A centrifugal fan draws air through a hole in an upright steel bulkhead and throws it out all round. Design the support that holds its motor in front of the bulkhead. Motor and wheel weigh 2.1 kg, their axis is horizontal, and peak torque is 0.5 N m.

From the fan's axis and the bulkhead's front face, in mm:
- Motor: its mounting face is 100 out and looks away from the bulkhead. Four M4 screws on a 58 circle.
- Wheel: 250 in diameter, from 16 to 78 out.
- Bulkhead: M4 studs may stand more than 135 from the axis, but at most 185 to either side.
- Cover: its inner face is 107 out, and screw heads need 3.1 of that.
- The motor's lead, 5.7 thick, runs sideways along the support and leaves at one end through a 14 mm grommet.

The fan turns at 42 rev/s and a compressor nearby at 47.5; the support must not resonate at either. Room air, dusty and warm. 2,000 a year.

Resonance governs this part, since 2.1 kg sits 100 mm out from a thin sheet. A flat strip on two legs would sway. I bridge the wheel with a channel 120 mm wide, laser-cut and bent from 1.52 mm galvanised steel, on six legs.

- Four side legs, 26 mm wide, grow out of the channel's flanges and are stiff along it. Two end legs, 72 mm wide, are stiff across it. With the bulkhead, I estimate the lowest mode near 60 Hz, still to be tested.
- Over the wheel the flanges are 17 mm deep, which leaves 5 mm to its back plate. The end legs stand 30 mm outside the rim, and air leaves between the legs.
- The sheet and the screw heads take 4.6 mm of the 7 mm in front of the motor face.
- Eight 5.5 mm holes in the feet give M4 studs some play, as ten bends add up their errors.
- Two pairs of slots take ties for the lead.

CAD program (CadQuery, mm):

```python
"""Room fan bracket. The origin is on the fan's axis, on the motor's mounting face; x runs along the channel, and z points to the bulkhead, whose front face lies at z = 100."""

import math
import cadquery as cq

HEAVY = 1.52
BEND_R = 1.5
M4_HOLE = 4.5
ROOM_FAN = dict(d=250, high=84, eye=172, blades=11, z=905, amps=0.7, half=157)  # half: of its bracket, over the end legs
MOTOR_CIRCLE = 58
RING_H = 18
RING_LAP = 2
BRACKET_W, BRACKET_FLANGE, BRACKET_KNEE_R, BRACKET_RELIEF = 120, 17, 10, 5
END_LEG_W, SIDE_LEG_W, BRACKET_FOOT, STUD_OUT, STUD_PITCH, STUD_HOLE = 72, 26, 22, 12, 52, 5.5
TIE_XS = (-75, -112)
BRACKET_GROMMET_Z = 14
GROMMET_HOLE = 14


def polar(r, angle):
    return r * math.cos(math.radians(angle)), r * math.sin(math.radians(angle))


def square_on(circle):
    return [polar(circle / 2, 45 + 90 * k) for k in range(4)]


def both_sides(x, zs):
    return [(s * x, z) for s in (-1, 1) for z in zs]


def fan_reach(fan):
    """From the bulkhead's front face to the motor's mounting face."""
    return fan["high"] + RING_H - RING_LAP


def bracket_studs(fan):
    """Two under each end leg of a fan's bracket, one under each side leg."""
    x, y = fan["half"] - BRACKET_RELIEF - SIDE_LEG_W / 2, BRACKET_W / 2 + STUD_OUT
    return both_sides(fan["half"] + STUD_OUT, (-STUD_PITCH / 2, STUD_PITCH / 2)) + both_sides(x, (-y, y))


def hat(plane, half, high):
    """Section of a fan bracket through two opposite legs and their feet."""
    x, foot = half - HEAVY, half + BRACKET_FOOT
    outer_r = BEND_R + HEAVY
    return (
        cq.Workplane(plane)
        .moveTo(0, 0)
        .lineTo(x - BEND_R, 0)
        .tangentArcPoint((x, BEND_R), relative=False)
        .lineTo(x, high - outer_r)
        .tangentArcPoint((x + outer_r, high), relative=False)
        .lineTo(foot, high)
        .lineTo(foot, high - HEAVY)
        .lineTo(half + BEND_R, high - HEAVY)
        .tangentArcPoint((half, high - outer_r), relative=False)
        .lineTo(half, BEND_R)
        .tangentArcPoint((x - BEND_R, -HEAVY), relative=False)
        .lineTo(0, -HEAVY)
        .mirrorY()
    )


fan = ROOM_FAN

half, z = fan["half"], fan_reach(fan)
length = 2 * (half - BRACKET_RELIEF)

# room for the wheel
wheel_room = (
    cq.Workplane("XY")
    .box(length - 2 * SIDE_LEG_W, 2 * BRACKET_W, z)
    .edges("|Y")
    .fillet(BRACKET_KNEE_R)
    .translate((0, 0, BRACKET_FLANGE + z / 2))
)

bracket = (
    hat("YZ", BRACKET_W / 2, z)
    .extrude(length / 2, both=True)
    .cut(wheel_room)
    .union(hat("XZ", half, z).extrude(END_LEG_W / 2, both=True))
)
bracket = (
    bracket.copyWorkplane(cq.Workplane("XY"))
    .pushPoints(square_on(MOTOR_CIRCLE))
    .circle(M4_HOLE / 2)
    .cutBlind(-HEAVY)
    .copyWorkplane(cq.Workplane("XY", origin=(0, 0, z)))
    .pushPoints(bracket_studs(fan))
    .circle(STUD_HOLE / 2)
    .cutBlind(-HEAVY)
    .copyWorkplane(cq.Workplane("XY"))
    .pushPoints([(u, v) for u in TIE_XS for v in (-4, 4)])
    .rect(6, 3)  # bridges for the lead's ties
    .cutBlind(-HEAVY)
    .copyWorkplane(cq.Workplane("YZ", origin=(-half, 0, 0)))
    .pushPoints([(0, BRACKET_GROMMET_Z)])
    .circle(GROMMET_HOLE / 2)
    .cutBlind(HEAVY)
)

result = bracket
```
